- The grip by which an owner hauls a pool robot out of the water, nose up, with one wet hand.
- Load: 130 N straight forward, away from the body.
- Datum: x from the centre plane, y rearward, z up from the pool floor. The body's crowned front lies at about y -168 at z 170 and y -156 at z 212.
- A hand pocket in the body, 142 mm wide, reaches back to y -130 behind the grip. Four fingers go behind the grip.
- Fixing points: niches in the body at x ±87, z 180, 10 mm wide, with floors at y -151.2. A 3.5 x 13 mm thread-forming screw comes forward through each 2.5 mm floor.
- It may stand up to 5 mm proud of the body's front.
- Full sun, chlorinated water.
- 40,000 a year.

Only the two screws hold against a forward pull, so this is a beam with supports 174 mm apart. With 130 N spread over an 80 mm hand, the middle sees 65 x 87 - 65 x 20 = 4,360 N mm.

A solid bar would sink and cool slowly. I mould it in ASA as a face plate about 3.4 mm thick with a ribbed box behind it: 132 mm long, 29 mm high, back to y -152. Four pockets, open to the rear, leave walls of about 2 mm. The stress there comes to roughly 20 MPa. The bare plate beside the box sees 65 x 21 / (31 x 3.4² / 6) = 23 MPa, about half of what ASA bears. Behind it 22 mm stays free for the fingers.

The fingers pull on the rear edges of the box's walls. These are only 1.3 to 1.9 mm wide, and left square they would bite into a wet hand under 130 N. So both edges of each wall are rounded to 0.5 mm. The thinnest wall has room for little more: 1.3 - 2 x 0.5 = 0.3 mm of it stays flat.

The plate stands 3.5 mm proud, follows the body's crown and has front edges rounded to 1.5 mm. Its ends sweep up over the niches. Two bosses reach down to the niche floors, with pilot holes 11.1 mm deep for the screws. All of it draws forward and back, so the mould needs no slides.

CAD program (CadQuery, mm):

```python
"""Carry handle."""

import math
import cadquery as cq

DRAFT = 0.7
BOSS_D = 8
PILOT_D = 2.7
CREASE_PLANE = (122.4, 0.02, 0.026)  # x at the origin, and how it leans in toward the tail and the top
UPPER_CENTRE = [(-171.5, 100), (-171, 122), (-169.5, 152), (-166, 181), (-159.5, 205), (-149, 223), (-131, 239), (-102, 255.5), (-63, 269.5), (-13, 278.5), (36, 280.5), (78, 277), (111, 267), (132, 250), (140, 231), (143, 214)]
UPPER_CREASE = [(-158.5, 100), (-158, 122), (-157, 152), (-154.5, 180), (-149, 203), (-140, 220), (-123.5, 234), (-98, 248), (-63, 260), (-13, 267), (36, 268.5), (77, 266), (106, 258.5), (125, 246), (133, 231), (136, 214)]
BAR_OUTLINE = [(84, 170, 16), (102, 189, 70), (117, 212.5, 3), (75, 211, 5), (66, 201.5, 6)]  # x, z
BAR_PROUD, BAR_BACK, BAR_EDGE_R = 3.5, -152, 1.5
GRIP_EDGE_R = 0.5  # along the rear of the box's walls, where the fingers pull
BAR_SCOOP = (-168.9, 198.2, 8)  # y, z and diameter of the round that leaves a crescent in the bar's crowned face
BAR_SCREW = (87, -151.2, 180)


def tan(degrees):
    return math.tan(math.radians(degrees))


def both_sides(half):
    """A whole outline from its half at +x."""
    return [*half, *((-p[0], *p[1:]) for p in reversed(half))]


def left_and_right(*points):
    return [(side * p[0], *p[1:]) for p in points for side in (1, -1)]


def oblong(u0, u1, v0, v1, radius=0):
    return [(u0, v0, radius), (u1, v0, radius), (u1, v1, radius), (u0, v1, radius)]


def swapped(points):
    return [(p[1], p[0], *p[2:]) for p in points]


def shifted(points, by):
    """An open run of points, moved to its left."""
    run = [cq.Vector(*p[:2]) for p in points]
    normals = [cq.Vector(0, 0, 1).cross(b - a).normalized() for a, b in zip(run, run[1:])]
    moved = [p + (m + n) * (by / (1 + m.dot(n))) for p, m, n in zip(run, normals[:1] + normals, normals + normals[-1:])]
    return [(q.x, q.y, *p[2:]) for q, p in zip(moved, points)]


def outline(points, inset=0.0):
    """The wire through points (u, v, corner radius), less inset all round."""
    if sum(a[0] * b[1] - a[1] * b[0] for a, b in zip(points, [*points[1:], points[0]])) < 0:
        points = points[::-1]
    run = [cq.Vector(*p[:2]) for p in shifted([points[-1], *points, points[0]], inset)[1:-1]]
    corners = []
    for k, p in enumerate(run):
        a, b = (run[k - 1] - p).normalized(), (run[(k + 1) % len(run)] - p).normalized()
        radius = max(points[k][2] - math.copysign(1, b.cross(a).z) * inset, 0.3)
        half = math.acos(a.dot(b)) / 2
        corners.append((p + a * (radius / math.tan(half)), p + (a + b).normalized() * (radius / math.sin(half) - radius), p + b * (radius / math.tan(half))))
    edges = []
    for corner, following in zip(corners, corners[1:] + corners[:1]):
        edges.append(cq.Edge.makeThreePointArc(*corner))
        edges.append(cq.Edge.makeLine(corner[-1], following[0]))
    return cq.Wire.assembleEdges(edges)


def prism(points, start, end, draft, inset=0.0):
    """An outline in (z, x) drawn out from one y to another, narrowing by the draft."""
    foot = outline(points, inset).moved(cq.Location(cq.Plane.named("ZX", (0, start, 0))))
    tip = outline(points, inset + abs(end - start) * tan(draft)).moved(cq.Location(cq.Plane.named("ZX", (0, end, 0))))
    return cq.Workplane(obj=cq.Solid.makeLoft([foot, tip], True))


def pilot(depth, at, d=PILOT_D):
    """The cored hole for a thread-forming screw, with its lead-in, running toward -y."""
    return (
        cq.Workplane("XY", origin=at)
        .polyline([(0, 0.1), (d / 2 + 0.5, 0.1), (d / 2 + 0.04, -0.4), (d / 2 + 0.04 - depth * tan(0.55), -depth), (0, -depth)])
        .close()
        .revolve(360, (0, 0), (0, 1))
    )


def flank_x(y, z, plane):
    return plane[0] - plane[1] * y - plane[2] * z


def side_view(points, x_of, pace, closed_at):
    """A closed section through the body: one curve and a straight return."""
    run = [cq.Vector(x_of(y, z), y, z) for y, z in [*points, (points[-1][0], closed_at), (points[0][0], closed_at)]]
    count = len(points)
    curve = cq.Edge.makeSpline(run[:count], parameters=pace)
    rest = run[count - 1 :] + run[:1]
    return cq.Wire.assembleEdges([curve, *(cq.Edge.makeLine(a, b) for a, b in zip(rest, rest[1:]))])


def pace_of(points):
    return [sum(math.dist(a, b) for a, b in zip(points[:k], points[1 : k + 1])) for k in range(len(points))]


def crown(depth, reach=1.2):
    """The top and front of the body, carried on past the creases."""
    wide = [(a[0] + (b[0] - a[0]) * reach**2, a[1] + (b[1] - a[1]) * reach**2) for a, b in zip(UPPER_CENTRE, UPPER_CREASE)]
    ends = (pace_of(UPPER_CREASE), 60)
    sides = [side_view(shifted(wide, -depth), lambda y, z: side * reach * flank_x(y, z, CREASE_PLANE), *ends) for side in (-1, 1)]
    return cq.Solid.makeLoft([sides[0], side_view(shifted(UPPER_CENTRE, -depth), lambda y, z: 0, *ends), sides[1]])


top, bottom = BAR_OUTLINE[-1][1], BAR_OUTLINE[0][1]

# the ribbed grip
behind = prism(oblong(bottom + 1.2, top - 1.2, -66, 66, 4), -175, BAR_BACK, DRAFT)
for k in range(4):
    behind = behind.cut(prism(oblong(bottom + 3.6, top - 3.6, -63.5 + 32.2 * k, -33.2 + 32.2 * k, 1.5), -176, BAR_BACK + 1, -DRAFT))
behind = behind.faces(">Y").edges().fillet(GRIP_EDGE_R)
for x, y, z in left_and_right(BAR_SCREW):
    length = y + 175
    radius = (BOSS_D - 0.4) / 2
    behind = behind.union(cq.Solid.makeCone(radius, radius + length * tan(DRAFT), length, cq.Vector(x, y, z), cq.Vector(0, -1, 0)))
behind = behind.intersect(crown(-BAR_PROUD / 2))

bar = (
    prism(swapped(both_sides(BAR_OUTLINE)), -138, -180, DRAFT, inset=-0.3)
    .intersect(crown(-BAR_PROUD))
    .faces("<Y")
    .edges()
    .fillet(BAR_EDGE_R)
    .cut(crown(-0.15))
    .union(behind)
    .cut(cq.Workplane("YZ").moveTo(*BAR_SCOOP[:2]).circle(BAR_SCOOP[2] / 2).extrude(60, both=True))
)
for screw in left_and_right(BAR_SCREW):
    bar = bar.cut(pilot(11.1, screw))

result = bar
```
